A floating slider is built from two glass plates, each 14.9 mm thick and joined face to face, that grow only 0.5 ppm/K. M4 screws hold a sample table, a hose deck and magnet yokes on its outer faces, and this part gives each screw its thread. The screws reach up to 7.5 mm below the glass face and are tightened to 0.8 Nm. The attached parts must seat on the glass itself. A hole may pass right through one plate, since the other closes it, but at the tightest place its axis is only 9 mm from the glass edge. The slider works at 20 °C and travels at 0 to 40 °C. We need 210 a year.

Glass takes no thread, so this is a closed bush that is bonded into a drilled hole. It is turned from Invar bar, which grows almost as little as the glass and does not press on the hole during transport.

At 0.8 Nm an M4 screw pulls about 0.8 / (0.2 x 0.004) = 1,000 N. A bush 8 mm across and 12 mm long has 302 mm² of wall, so the epoxy sees 3.3 MPa in shear. A groove 2 mm wide and 0.5 mm deep at mid-length keys it in the epoxy. With 0.1 mm of glue all round, 4.9 mm of glass is left at the tightest place.

The thread is 8.5 mm deep. The bush is set 0.5 mm below the face, so the longest screw enters it by 7 mm. Its closed end keeps epoxy out of the thread.

CAD program (OpenSCAD, mm):

```openscad
// Slider insert.

$fn = 96;
eps = 0.01;

m = 4;
PITCH = 0.7;
TAP_DRILL = 3.3;

d = 8;
length = 12;
thread_length = 8.5;
INSERT_SINK = 0.5;  // from the glass face, at z = 0, down to the open end of the bush

module drilled(d, depth) {
    translate([0, 0, -depth])
        cylinder(d = d, h = depth + eps);
}

// A blind thread, with the tap drill three pitches deeper.
module tapped(m, depth) {
    drilled(m, depth);
    drilled(TAP_DRILL, depth + 3 * PITCH);
}

module slider_insert() {
    difference() {
        rotate_extrude()
            difference() {
                translate([0, -length])
                    square([d / 2, length]);
                translate([d / 2, -length / 2])
                    square([1, 2], center = true);  // groove that keys it in the epoxy
            }
        tapped(m, thread_length);
    }
}

translate([0, 0, -INSERT_SINK])
    slider_insert();
```
